- Housing of the hand valve between a drying oven's vacuum manifold and its pump hose.
- Datum: where the level pipe axis crosses the upright stem axis.
- Manifold at the left, hose nozzle at the right: each has an Rp1/4 port whose face is 17 mm from the stem axis. The threads must seal with the valve upright. The chamber's side leads to the underside of the seat.
- Bonnet: M16 x 1 male, reaching down to 8 mm above the datum. It seals on a copper ring, 16 x 20 x 1.5 mm, that lies 15 mm above the datum.
- Stem: a 90° cone on an 11 mm collar. Shut, its 5 mm circle is 1 mm above the datum; it lifts 3.5 mm.
- Plinth sheet 15 mm below the datum.
- Flow: 50 l/min (0.83 l/s), through at least 4 mm bore.
- Load: 100 N sideways on the handwheel, 50 mm up, twists the pipe joint with 5 Nm.
- Water vapour only.
- 200 a year; simple casting tools are acceptable.

A neck standing on two arms would turn much of a solid bar into chips, so the body is investment cast in CC754S brass, with stock on its ends. Threads and seat are then machined.

Both arms end in male R1/4 threads, 25 mm from the stem axis. Screwed in 8 mm, they put the ports at 17 mm. A taper thread with sealant is tight over more than a turn, so the valve can be left upright.

The neck is 21 mm across, enough to carry the 20 mm copper ring. Below its M16 x 1 thread a 15 mm bore runs down to the seat and leaves 2 mm round the stem's collar. The seat is the sharp edge of a 5 mm hole, 1 mm above the pipe axis.

Two 5 mm ways, slanted 10°, are drilled from the ends. The left one dips under the seat and the right one rises over it, so no cross hole needs a plug. Each passes 19.6 mm² x 0.2 l/s per mm² = 3.9 l/s, over four times the pump's flow. A 15 mm foot ends 1 mm above the plinth.

The model, in build123d:

```python
"""Valve body."""

from build123d import *

R14 = (13.157, 1.337)
R18 = (9.728, 0.907)
HAND_TIGHT = {R14: 6, R18: 4}
BONNET_THREAD = (16, 1)
RUN_OUT = 2.5
VALVE_ARM, VALVE_ARM_D, VALVE_BALL, VALVE_NECK, VALVE_TOP, VALVE_FOOT = 13, 15, 24, 21, 15, -14
STUB_L = 12
VALVE_END = VALVE_ARM + STUB_L
SEAT_D, SEAT_Z, SEAT_FLOOR, VALVE_TAP, WAY_SLANT, INLET_WAY, OUTLET_WAY = 5, 1, -7.5, 8.5, 10, 25, 19.5


def rod(d, z0, z1, mode=Mode.ADD):
    with Locations((0, 0, (z0 + z1) / 2)):
        Cylinder(d / 2, abs(z1 - z0), mode=mode)


def bore(d, z0, z1):
    rod(d, z0, z1, Mode.SUBTRACT)


def taper(d0, d1, z0, z1):
    with Locations(Location((0, 0, (z0 + z1) / 2), (180 * (z1 < z0), 0, 0))):
        Cone(d0 / 2, d1 / 2, abs(z1 - z0))


def tap_drill(thread):
    return round(thread[0] - thread[1], 1)


def root(thread):
    return round(thread[0] - 1.5 * thread[1], 1)


def tapped(thread, mouth, depth, run_out=RUN_OUT):
    """A blind tapped hole from z = mouth, downward if depth is negative."""
    bore(thread[0], mouth, mouth + depth)
    bore(tap_drill(thread), mouth, mouth + depth + (run_out if depth > 0 else -run_out))


def taper_d(thread, from_tip):
    return thread[0] + (from_tip - HAND_TIGHT[thread]) / 16


def pipe_stub(thread, shoulder, tip):
    """A male pipe thread, tapered 1:16, with a chamfer at its tip."""
    lead = 1 if tip > shoulder else -1
    taper(taper_d(thread, abs(tip - shoulder)), taper_d(thread, 1), shoulder, tip - lead)
    taper(taper_d(thread, 1), root(thread), tip - lead, tip)


def valve_casting(stock=0):
    """The solid valve body as cast, with stock on its three ends."""
    with BuildPart() as body:
        with BuildSketch(Plane.YZ) as section:
            Circle(VALVE_BALL / 2)
            Rectangle(VALVE_NECK, VALVE_TOP + stock, align=(Align.CENTER, Align.MIN))
            Rectangle(VALVE_ARM_D, -VALVE_FOOT, align=(Align.CENTER, Align.MAX))
            fillet(section.vertices().sort_by(Axis.Y)[:-2], 2)
            split(bisect_by=Plane.YZ)
        revolve()
        with Locations(Plane.YZ):
            reach = VALVE_END + stock if stock else VALVE_ARM
            rod(VALVE_ARM_D, -reach, reach)
        fillet(body.edges(Select.NEW), 1)
    return body.part


with BuildPart() as body:
    add(valve_casting())
    with Locations(Plane.YZ):
        for s in (-1, 1):
            pipe_stub(R14, s * VALVE_ARM, s * VALVE_END)
    tapped(BONNET_THREAD, VALVE_TOP, -VALVE_TAP, run_out=VALVE_TOP - VALVE_TAP - SEAT_Z)
    bore(SEAT_D, SEAT_FLOOR, SEAT_Z)
    for s, length in ((-1, INLET_WAY), (1, OUTLET_WAY)):  # the inlet ends under the seat and the outlet over it
        with Locations(Location((s * VALVE_END, 0, 0), (0, WAY_SLANT - s * 90, 0))):
            bore(SEAT_D, -1, length)

result = body.part
```
